- This cover closes a reducer's output side and carries the host's arm. Depths are from the face the arm bolts to.
- Host: an 85 h7 spigot, 5 mm high, and sixteen M5 bolts on a 100 mm circle that clamp right through. They pass on 333 Nm and a 580 Nm tilting moment.
- Inside: a gear ring 110.03 mm in diameter, its face 6.5 mm down and its edge 20.5 mm down. It must be concentric with the cover. An O-ring in that face lies between 88 and 92.2 mm.
- Four M4 screws run through the gear ring too, midway between M5 bolts.
- Shaft bearing 58 mm outside, 0.9 to 7.9 mm down, pushing outward with 209 N. Behind it: a 0.7 mm shim, 0.03 mm of float.
- Shaft seal 45 x 52 x 4 at the spigot's end.
- A fixed ring begins 21.5 mm down.
- Moving beneath the cover: a 63 mm collar on the shaft, from 8.5 mm down, and a toothed rim between 78 and 84 mm across, from 7.5 mm down. The teeth run in grease.
- Keep it light; 3,000 a year.

Load passes straight through the bolted deck, which is 6.5 mm thick at the bolts and only needs to stand compression. Aluminium 6061-T6 does that at a third of steel's weight. The part is forged, since a solid disc would mostly become chips, then turned in two chuckings and drilled.

A skirt of 110 mm bore and 115 mm outside grips the gear ring 0.03 mm tight and centres the shaft bearing on it. It ends 18.6 mm down, 2.9 mm clear of the fixed ring.

The spigot is turned to 84.98 mm, inside h7. The bearing slides in a 58 mm seat; a small relief at the seat's end lets the shim lie flat on the shoulder, which takes the shaft's thrust.

Between the bearing's boss and the gear ring, a pocket 2 mm deeper than the deck's underside holds grease above the teeth. Screw heads sink 2.4 mm into 8 mm counterbores, below the arm's face.

The part in CadQuery (millimetres):

```python
"""Small cover. z rises toward the arm from the shaft's far end; the face the arm bolts to, from which the brief's depths run down, is at z = 60.1."""

import cadquery as cq

LENGTH = 65.1
COVER_Z = 7  # outer face of the cover at the reducer's other end
FLANGE_Z = COVER_Z + 5
RING_Z = FLANGE_Z + 3.6  # far face of the fixed ring
RING_TOP = RING_Z + 23
SPLINE_Z = RING_TOP + 1  # far edge of the gear ring
SPLINE_TOP = SPLINE_Z + 14
SKIRT_Z = 41.5
DECK_Z = LENGTH - 5  # bolting face of the small cover
SMALL_D = 115
SPIGOT_D = 85
SHAFT_D = 45
SPIGOT_FIT_D = SPIGOT_D - 0.02
EDGE, LEAD, ROOT = 0.3, 0.5, -0.5  # broken edge, lead-in chamfer, radius at a shoulder
CLEAR = {3: 3.4, 4: 4.5, 5: 5.5}
MOUTH = 0.2  # chamfer at the mouths of holes
INNER_CIRCLE = 100
INNER_BOLTS, INNER_SCREWS = (INNER_CIRCLE, 16, 11.25), (INNER_CIRCLE, 4, 22.5)
BUTTON_SEAT = 8
SMALL_SINK = 2.4
FLEX_BORE = 80
SPLINE_D = 110
SMALL_BEARING = (SHAFT_D, 58, 7, 3.5, 24)  # 6809
FLEX_BEARING = (60, FLEX_BORE, 12, 7, 23)
CAM_Z = 38.6
CAM_TOP = CAM_Z + FLEX_BEARING[2]
COLLAR_H = 1.6
SMALL_BEARING_Z = CAM_TOP + COLLAR_H
SMALL_BEARING_TOP = SMALL_BEARING_Z + SMALL_BEARING[2]
UNDERCUT_W, UNDERCUT = 1, 0.25
SHIM_T = 0.7
END_FLOAT = 0.03  # each unit's shim is ground to leave this; the shaft's thrust, 209 N at peak torque, bears on the shoulder behind it
SMALL_BOSS_D = 65
POCKET_D, POCKET_Z = 86, SPLINE_TOP + 2  # grease room above the teeth
SMALL_SEAL = (SHAFT_D, 52, 4)
SEAL_SUNK = 0.2
SMALL_SEAL_Z = LENGTH - SEAL_SUNK - SMALL_SEAL[2]
SHIM_TOP, SHIM_SEAT_D = SMALL_BEARING_TOP + END_FLOAT + SHIM_T, SMALL_BEARING[1] + 2 * UNDERCUT
SMALL_BOSS_Z = SMALL_BEARING_Z + 0.2
SMALL_COVER = [
    (SMALL_SEAL[1], LENGTH, EDGE), (SPIGOT_FIT_D, LENGTH, LEAD), (SPIGOT_FIT_D, DECK_Z, ROOT), (SMALL_D, DECK_Z, LEAD),
    (SMALL_D, SKIRT_Z, EDGE), (SPLINE_D, SKIRT_Z, LEAD), (SPLINE_D, SPLINE_TOP, ROOT),
    (POCKET_D, SPLINE_TOP, 0), (POCKET_D - 0.4, POCKET_Z, -1.5), (SMALL_BOSS_D + 0.4, POCKET_Z, -1.5),
    (SMALL_BOSS_D, SMALL_BOSS_Z, 0), (SMALL_BEARING[1], SMALL_BOSS_Z, LEAD),
    (SMALL_BEARING[1], SHIM_TOP - UNDERCUT_W, 0), (SHIM_SEAT_D, SHIM_TOP - UNDERCUT_W, 0), (SHIM_SEAT_D, SHIM_TOP, 0),
    (SMALL_SEAL[1] - 2, SHIM_TOP, 0), (SMALL_SEAL[1] - 2, SMALL_SEAL_Z, 0), (SMALL_SEAL[1], SMALL_SEAL_Z, ROOT)]


def half_section(corners):
    """The sketch of a turned piece, with its chamfers and radii."""
    points = [(d / 2, z) for d, z, _ in corners]
    sketch = cq.Sketch().polygon(points + points[:1])
    for d, z, edge in corners:
        corner = cq.selectors.NearestToPointSelector((d / 2, z, 0))
        if edge > 0:
            sketch.reset().vertices(corner).chamfer(edge)
        elif edge < 0:
            sketch.reset().vertices(corner).fillet(-edge)
    return sketch.reset()


def on_circle(pattern):
    circle, count, first = pattern
    return circle / 2, first, 360, count


cover = (
    cq.Workplane("XZ")
    .placeSketch(half_section(SMALL_COVER))
    .revolve(360, (0, 0, 0), (0, 1, 0))
)
cover = (
    cover.copyWorkplane(cq.Workplane("XY", origin=(0, 0, DECK_Z)))
    .polarArray(*on_circle(INNER_BOLTS))
    .cskHole(CLEAR[5], CLEAR[5] + 2 * MOUTH, 90)
    .polarArray(*on_circle(INNER_SCREWS))
    .cboreHole(CLEAR[4], BUTTON_SEAT, SMALL_SINK)
    .polarArray(*on_circle(INNER_SCREWS))
    .cskHole(BUTTON_SEAT, BUTTON_SEAT + 2 * MOUTH, 90, SMALL_SINK)
)

result = cover
```
